A gripper for cartons hangs from a robot and holds them by vacuum through foam pads. Four bars side by side carry the foam and spread the vacuum.

- Bars stand at a pitch of 120 mm. The foam under each has 3 x 12 cells at 40 x 50 mm, and is 660 long with the end caps, each 10 thick.
- Each cell needs its own path to the vacuum. Left uncovered, it may leak about 4 l/min at 0.3 bar.
- Vacuum: 0.3 to 0.4 bar at work, 0.8 at most.
- Above: a frame plate with M6 screws on the bar's centreline, 175 and 205 either side of its middle; and an ejector with an M16 x 1.5 thread, 8 long, 274 from the middle.
- Ends: caps with four M5 screws at (±53, ±18.5).
- Weight counts: it all comes off the payload.
- 1,200 a year.

A constant hollow section, 1,200 times a year, with threads wanted in its top and its corners, is what an extrusion does best. 6063 flows into thin walls; the bar is then sawn to 640 and drilled.

It is 119 x 50, which leaves 1 mm between neighbours. Walls are 4 mm: at 0.8 bar across the 111 mm inside width the bottom sees about 46 MPa, even if its edges give no support. Only where threads go is there more metal. A rib 26 wide makes the top 9 thick for the M6 screws and the ejector, and a solid port in each corner takes the caps' M5 screws.

Thirty-six holes of 0.8 mm, one per cell, go through the bottom. A covered cell still reaches full vacuum, while an open one is throttled, so a carton smaller than the gripper is held without closing anything off.

The model, in CadQuery:

```python
"""Vacuum bar."""

import math
import cadquery as cq

POINT = math.tan(math.radians(90 - 140 / 2))  # of a carbide drill
PITCH = {3: 0.5, 4: 0.7, 5: 0.8, 6: 1, 8: 1.25, 10: 1.5, 12: 1.75, 16: 2, 20: 2.5}
TAP_DRILL = {3: 2.5, 4: 3.3, 5: 4.2, 6: 5, 8: 6.8, 10: 8.5, 12: 10.2, 16: 14, 20: 17.5}


def corners(x, y):
    return [(x, y), (-x, y), (-x, -y), (x, -y)]


EJECTOR_M = 16
BAR_W = 119
BAR_H = 50
BAR_L = 640
BAR_WALL = 4
BAR_RIB = (26, 9)
CELL_PITCH = (40, 50)
CELL_COUNT = (3, 12)
ORIFICE = 0.8
BAR_SCREWS = [(0, y) for y in (-205, -175, 175, 205)]
CAP_SCREWS = corners(BAR_W / 2 - 6.5, BAR_H / 2 - 6.5)
EJECTOR_Y = -274


def bar_room():
    """Corners of the room in a vacuum bar, round its four screw ports and its top rib."""
    x, z, port, (rib, deep) = BAR_W / 2 - BAR_WALL, BAR_H / 2 - BAR_WALL, 8, BAR_RIB
    half = [(x - port - 3, -z), (x - port, port - z - 2), (x - port + 2, port - z), (x, port + 3 - z), (x, z - port - 3), (x - port + 2, z - port),
            (x - port, z - port + 2), (x - port - 3, z), (rib / 2 + 5, z), (rib / 2, BAR_H / 2 - deep)]
    return half + [(-a, b) for a, b in half[::-1]]


def bar_outline():
    x, z = BAR_W / 2, BAR_H / 2
    half = [(x - 1.5, -z), (x, 1.5 - z), (x, z - 1.5), (x - 1.5, z)]
    return half + [(-a, b) for a, b in half[::-1]]


def end_thread(m, depth):
    """What a blind tapped hole takes away from the -Y end of the bar, on the bar's axis."""
    end, first = -BAR_L / 2, TAP_DRILL[m]
    deep = depth + 3 * PITCH[m]
    return (
        cq.Workplane("XY")
        .polyline([
            (0, end),
            (m / 2, end),
            (m / 2, end + depth),
            (first / 2, end + depth),
            (first / 2, end + deep),
            (0, end + deep + POINT * first / 2),
        ])
        .close()
        .revolve(360, (0, 0), (0, 1))
    )


top = cq.Workplane("XY", origin=(0, 0, BAR_H / 2))
bottom = cq.Workplane("XY", origin=(0, 0, -BAR_H / 2))

part = (
    cq.Workplane("XZ")
    .polyline(bar_outline()).close()
    .polyline(bar_room()).close()
    .extrude(BAR_L / 2, both=True)
)
part = part.cut(top.pushPoints(BAR_SCREWS).circle(6 / 2).extrude(-BAR_RIB[1]))
part = part.cut(top.center(0, EJECTOR_Y).circle(EJECTOR_M / 2).extrude(-BAR_RIB[1]))
part = part.cut(bottom.rarray(*CELL_PITCH, *CELL_COUNT).circle(ORIFICE / 2).extrude(BAR_WALL))

thread = end_thread(5, 12)
for x, z in CAP_SCREWS:
    screw = thread.translate((x, 0, z))
    part = part.cut(screw).cut(screw.mirror("XZ"))

result = part
```
